Inside the drone's tapering tail, one piece must hold both V-tail panels and end the two longerons. Datum: x aft from the spinner's tip, z up from the radar pod's lowest point, y from the centreline.

- Shell, 1.2 thick, rounded sections. At x 1000, 1120 and 1190 its outer half width is 56, 39 and 25; belly z 196, 218, 233; back z 285, 275, 266.
- Longerons: 8 square, at y ±37, z 242, ending at x 1060.
- Each panel's plane rises 35° from y 0, z 251. Its two 8 mm rods lie at x 1075 and 1135, with inner ends 7 from the centreline.
- An M3 lock screw meets the front rod 26 out, square to the plane, from above.
- A round connector, 6.8 x 14, lies at x 1115, mating face 27 out.
- Leads run aft at y 0, z 234.
- A ventral fin is bonded under the shell from about x 1012 to 1113; the piece backs its rear half.

Air load is 35 N on each panel, 180 outside the shell. Sixty a year.

Four angled sockets, two connector seats and a tapering outside would need many set-ups if milled. Sintered PA12 makes them in one piece, standing on its wide end.

The body runs from x 1056 to 1141 and follows the shell's inside with 0.1 for adhesive. It is hollow, with a 1.2 mm wall. A 4 mm plate at the front has two 8.2 mm square holes for the longerons.

Each panel's load is 35 x 0.18 = 6.3 N m, which the rods pass on as a couple inside their sockets. So each 8.2 mm bore has a sleeve 12 mm across, tied to the wall by a 2 mm web at the same x. The connector gets a 7 mm bore in a 10 mm sleeve. An 8 mm boss over the front rod takes a heat-set M3 insert for the lock screw.

A slot, 36 x 18 mm, lets the leads through along the middle.

The model, in CadQuery:

```python
"""Tail former. Takes the tail rods, the servos' sockets and the longerons' ends, and backs the fin."""

import math
import cadquery as cq

BOND = 0.1  # adhesive line
INSERT_D = 4
PLUG_SEAT = 7
HULL = [  # x, half width, belly, back, fullness above, fullness below
    (64, 31, 179, 241, 2, 2), (100, 47, 157, 262, 2.2, 2.6), (160, 64, 142, 290, 2.4, 3.8), (240, 77, 138, 317, 2.6, 5),
    (340, 82, 138, 329, 2.8, 5), (450, 84, 142, 329, 3, 4.8), (570, 85, 150, 322, 3, 4.4), (700, 84, 161, 310, 3, 4),
    (850, 74, 175, 298, 2.8, 4), (1000, 56, 196, 285, 2.6, 3.6), (1120, 39, 218, 275, 2.4, 3), (1190, 25, 233, 266, 2.2, 2.4),
    (1220, 15, 238, 260, 2, 2)]
HULL_STATIONS = [64, 78, 97, 121, 150, *range(185, 1106, 40), 1140, 1167, 1189, 1206, 1220]
HULL_SKIN, HULL_DRAFT = 1.2, 0.053  # the draft lets each half leave its tool
LONGERON, LONGERON_Y, LONGERON_Z, LONGERON_END = 8, 37, 242, 1060
DIHEDRAL = 35
TAIL_Z = 251
TAIL_WIRE_X = 1115
TAIL_ROD_X, TAIL_ROD_S, TAIL_ROD_TUBE, TAIL_LOCK_S = (1075, 1135), (7, 177), (8, 1), 26
TAIL_PLUG_S = 27  # the mating face of the servo's plug


def row_at(rows, station):
    """The row at a station, on curves that pass through all rows and never overshoot them."""
    steps = [b[0] - a[0] for a, b in zip(rows, rows[1:])]
    rates = [[(v - u) / h for u, v in zip(a, b)] for a, b, h in zip(rows, rows[1:], steps)]
    slopes = [rates[0], *([2 * p * q / (p + q) if p * q > 0 else 0 for p, q in zip(a, b)] for a, b in zip(rates, rates[1:])), rates[-1]]
    k = min(max(sum(r[0] <= station for r in rows) - 1, 0), len(steps) - 1)
    h = steps[k]
    t = (station - rows[k][0]) / h
    return [(1 + 2 * t) * (1 - t) ** 2 * a + t * (1 - t) ** 2 * h * p + t * t * (3 - 2 * t) * b + t * t * (t - 1) * h * q
            for a, b, p, q in zip(rows[k], rows[k + 1], slopes[k], slopes[k + 1])]


def skin_points(point, station, out, count=15):
    """Points of a clockwise half outline point(station, t), moved out square to the skin but kept in their section."""
    points = []
    for t in (k / (count - 1) for k in range(count)):
        here = cq.Vector(point(station, t))
        along = cq.Vector(point(station, min(t + 0.001, 1))) - cq.Vector(point(station, max(t - 0.001, 0)))
        normal = cq.Vector(-along.y, along.x).normalized()
        slope = (here - cq.Vector(point(station - 0.1, t))).dot(normal) / 0.1
        moved = here + normal * (out * math.hypot(1, slope))
        points.append((moved.x, moved.y))
    return points


def block(x0, x1, y0, y1, z0, z1):
    return cq.Solid.makeBox(x1 - x0, y1 - y0, z1 - z0, cq.Vector(x0, y0, z0))


def bore(start, way, d, length):
    return cq.Solid.makeCylinder(d / 2, length, start, way)


def hull_point(x, t):
    """y and z on the right half of the fuselage, from the back (t = 0) to the belly (t = 1)."""
    _, half, belly, back, above, below = row_at(HULL, x)
    sin, cos = math.sin(math.pi * t), math.cos(math.pi * t)
    n = above if cos > 0 else below
    swell = (abs(sin) ** n + abs(cos) ** n) ** (-1 / n)
    y = half * sin * swell
    return y, (back + belly) / 2 + ((back - belly) / 2 - HULL_DRAFT * y) * cos * swell


def hull_points(x, out):
    points = skin_points(hull_point, x, out, count=21)
    return [(0, points[0][1]), *points[1:-1], (0, points[-1][1])]


def hull_section(x, out):
    """The whole section."""
    right = [cq.Vector(x, y, z) for y, z in hull_points(x, out)]
    left = [cq.Vector(x, -p.y, p.z) for p in reversed(right)]
    return cq.Wire.assembleEdges([cq.Edge.makeSpline(run, parameters=list(range(len(run)))) for run in (right, left)])


def hull(out=0.0):
    """The fuselage's body, grown by out."""
    return cq.Solid.makeLoft([hull_section(x, out) for x in HULL_STATIONS])


INSIDE = -HULL_SKIN - BOND
TAIL_PLANE = cq.Plane((0, 0, TAIL_Z), (1, 0, 0), (0, -math.sin(math.radians(DIHEDRAL)), math.cos(math.radians(DIHEDRAL))))
TAIL_LOCK = TAIL_PLANE.toWorldCoords((TAIL_ROD_X[0], TAIL_LOCK_S, 0))

x0, x1 = LONGERON_END - 4, TAIL_ROD_X[1] + 6
former = cq.Workplane(obj=hull(INSIDE)).intersect(cq.Workplane(obj=block(x0, x1, -60, 60, 190, 300)))

sleeves = [bore(TAIL_PLANE.toWorldCoords((x, 0, 0)), TAIL_PLANE.yDir, 12, 60) for x in TAIL_ROD_X] + [bore(TAIL_LOCK, TAIL_PLANE.zDir, 8, 30)]
sleeves += [bore(TAIL_PLANE.toWorldCoords((TAIL_WIRE_X, TAIL_PLUG_S - 10, 0)), TAIL_PLANE.yDir, PLUG_SEAT + 3, 40)]
webs = [block(x0, LONGERON_END, -60, 60, 190, 300), *(block(x - 1, x + 1, -60, 60, 190, 300) for x in TAIL_ROD_X)]
pockets = hull(INSIDE - 1.2).cut(*webs, *sleeves, *(sleeve.mirror("XZ") for sleeve in sleeves))
former = former.cut(cq.Workplane(obj=pockets))

former = former.cut(
    cq.Workplane("YZ", origin=(x0, 0, 0))
    .center(0, TAIL_Z - 17)
    .slot2D(36, 18)
    .extrude(x1 - x0)
)
former = former.cut(
    cq.Workplane("YZ", origin=(x0, 0, 0))
    .pushPoints([(-LONGERON_Y, LONGERON_Z), (LONGERON_Y, LONGERON_Z)])
    .rect(LONGERON + 0.2, LONGERON + 0.2)
    .extrude(LONGERON_END - x0 + 1)
)

holes = [*(bore(TAIL_PLANE.toWorldCoords((x, TAIL_ROD_S[0], 0)), TAIL_PLANE.yDir, TAIL_ROD_TUBE[0] + 0.2, 50) for x in TAIL_ROD_X),
         bore(TAIL_PLANE.toWorldCoords((TAIL_WIRE_X, 52, 0)), TAIL_PLANE.yDir * -1, PLUG_SEAT, 40),
         bore(TAIL_LOCK, TAIL_PLANE.zDir, 3.2, 30),
         bore(TAIL_LOCK + TAIL_PLANE.zDir * 5.5, TAIL_PLANE.zDir, INSERT_D, 24)]
for hole in holes:
    former = former.cut(cq.Workplane(obj=hole)).cut(cq.Workplane(obj=hole.mirror("XZ")))

result = former
```
